- Closes the right rear corner of a laser cutter's cabin against light and dust, from 130 to 2310 above the floor.
- Datum: the cabin's outer faces at that corner, and the floor.
- Side wall: rails with M5 threads 130 from the corner, at heights 170, 950 and 2208. The next panel begins 251 from the corner, and its strip laps the joint from outside.
- Rear wall: rails with M5 threads 100 and 300 from the corner, at heights 990 and 2248. The next panel begins 406 from the corner, with a 40 wide upright behind the joint. Lower down, a fixed steel stand begins at 405; it reaches up to 540, and its face stands 2 proud of the wall. From 500 to 975 a shutter, which lifts for the pallets, laps this piece's edge by 9, and passes 6 outside the wall.
- The rails belong to welded frames, whose threads may be nearly 1 mm out.
- It carries nothing but people leaning on it.
- 60 a year.

One folded sheet leaves no seam at the corner for light to find. It is 2 mm DC01, laser-cut, bent once along its height, fitted with the welded strips and rib below, and powder coated. The side leg is 249 wide and the rear leg 404. That leaves 2 to each neighbouring panel and 1 to the stand.

The free edges have no returns. On the side a strip laps the joint, and at the rear an upright backs it down to the lower rail, so a fold there would only get in the way.

Seven holes match the rails: three on the side, four at the rear. They are 6.6 for M5 screws, which takes up 0.8 of error in any direction.

Below 990 the rear leg has no rail. With only the fold to hold it, 200 N at the free edge, 404 from the fold, would bend it in by about 36 and open the cabin to the laser's light, and even at rest the 1 mm slit beside the stand would be uncovered below 500. So a strip of 2 mm sheet, 50 wide, is welded outside that edge from 130 to 510, on a packing strip 25 wide and 2 thick. It laps the stand by 20 and rests on it. Its top reaches 10 up behind the shutter, which passes 2 outside it, or 1 if the frame is out.

From there to the rail's underside 460 of the edge is still free, and the same push would bend it in by about 16. A rib 20 x 2, welded on edge inside from 130 to 960, prevents that: with 50 of the sheet its second moment of area is 4800 mm4, and 200 x 460³ / (48 x 210,000 x 4800) = 0.4. Edges are brushed to 0.3, since people handle this 2180 mm sheet.

CAD program (OpenSCAD, mm):

```openscad
// Right rear corner. The cabin's outer faces meet at x = 1950, y = 5600, and the floor is z = 0.

$fn = 96;
eps = 0.01;

SKIN = 2;
EDGE_BREAK = 0.3;  // the cut edges of large sheets and plates that a hand meets are brushed so
BED_MID = 2850;
HALF_W = 1950;
LENGTH = 5600;
SKIRT = 130;
WALL_RAIL = 40;
POST_TOP = 2228;
EAVE = 2310;
BAY = 1000;
POST_Y = [for (k = [0:5]) BED_MID + (k - 2.5) * BAY];
RAIL_Z = [170, 950, POST_TOP - WALL_RAIL / 2];
CORNER_SCREW_Y = [220, 5470];
CORNER_SCREW_X = [1650, 1850];
REAR_BAY = 1030;
REAR_RAIL_Z = [for (k = [1:2]) RAIL_Z[k] + WALL_RAIL];
PANEL_HOLE = 6.6;
LAP_X = [1525, 1575];  // a strip outside the rear edge rests on the stand, and ends behind the shutter
LAP_TOP = 510;
PACKING_W = 25;
RIB_X = 1556;  // it stiffens that edge up to the lower rail
RIB_H = 20;
RIB_TOP = 960;

PANEL_X = 1.5 * REAR_BAY + 1;  // the panel's free edges
PANEL_Y = POST_Y[5] + 1;
BEND = 2 * SKIN;  // outside radius


// The area at least this deep behind the outer faces, held back from the free edges.
module behind(depth, back = 0) {
    hull() {
        translate([HALF_W - BEND, LENGTH - BEND]) circle(BEND - depth);
        polygon([
            [PANEL_X + back, PANEL_Y + back],
            [HALF_W - depth, PANEL_Y + back],
            [HALF_W - depth, LENGTH - BEND],
            [HALF_W - BEND, LENGTH - depth],
            [PANEL_X + back, LENGTH - depth]
        ]);
    }
}


// The room inside the sheet, flared at the panel's upright edges.
module room() {
    b = EDGE_BREAK;
    behind(SKIN, -1);
    polygon([
        [PANEL_X + b, LENGTH - SKIN],
        [PANEL_X - b, LENGTH - SKIN + 2 * b],
        [PANEL_X - b, LENGTH - SKIN - 1]
    ]);
    polygon([
        [HALF_W - SKIN, PANEL_Y + b],
        [HALF_W - SKIN - 1, PANEL_Y - b],
        [HALF_W - SKIN + 2 * b, PANEL_Y - b]
    ]);
}


module folded_sheet() {
    b = EDGE_BREAK;
    difference() {
        hull() {
            translate([0, 0, SKIRT + b]) linear_extrude(EAVE - SKIRT - 2 * b) behind(0, b);
            translate([0, 0, SKIRT]) linear_extrude(EAVE - SKIRT) behind(b);
        }
        translate([0, 0, SKIRT - 1]) linear_extrude(EAVE - SKIRT + 2) room();
        // inner edges at the foot and the eave
        for (end = [[SKIRT, 1], [EAVE, 0]])
            translate([0, 0, end[0]]) mirror([0, 0, end[1]])
                hull()
                    for (out = [-b, b])
                        translate([0, 0, out]) linear_extrude(eps) behind(SKIN - b - out, -1);
    }
}


module screw_hole() {
    translate([0, 0, -1]) cylinder(d = PANEL_HOLE, h = SKIN + 2);
}


// It is welded to the rear leg, from the leg's foot up.
module flat_strip(top, xs, ys) {
    size = [xs[1] - xs[0], ys[1] - ys[0], top - SKIRT];
    thin = [for (s = size) s == SKIN ? 1 : 0];
    hull()
        for (inset = [thin * EDGE_BREAK, ([1, 1, 1] - thin) * EDGE_BREAK])
            translate([xs[0], ys[0], SKIRT] + inset) cube(size - 2 * inset);
}


union() {
    difference() {
        folded_sheet();
        for (z = RAIL_Z)
            translate([HALF_W, CORNER_SCREW_Y[1], z]) rotate([0, -90, 0]) screw_hole();
        for (x = CORNER_SCREW_X, z = REAR_RAIL_Z)
            translate([x, LENGTH, z]) rotate([90, 0, 0]) screw_hole();
    }
    flat_strip(LAP_TOP, [LAP_X[1] - PACKING_W, LAP_X[1]], [LENGTH, LENGTH + SKIN]);  // packing, as the stand is 2 proud
    flat_strip(LAP_TOP, LAP_X, [LENGTH + SKIN, LENGTH + 2 * SKIN]);
    flat_strip(RIB_TOP, [RIB_X, RIB_X + SKIN], [LENGTH - SKIN - RIB_H, LENGTH - SKIN]);
}
```
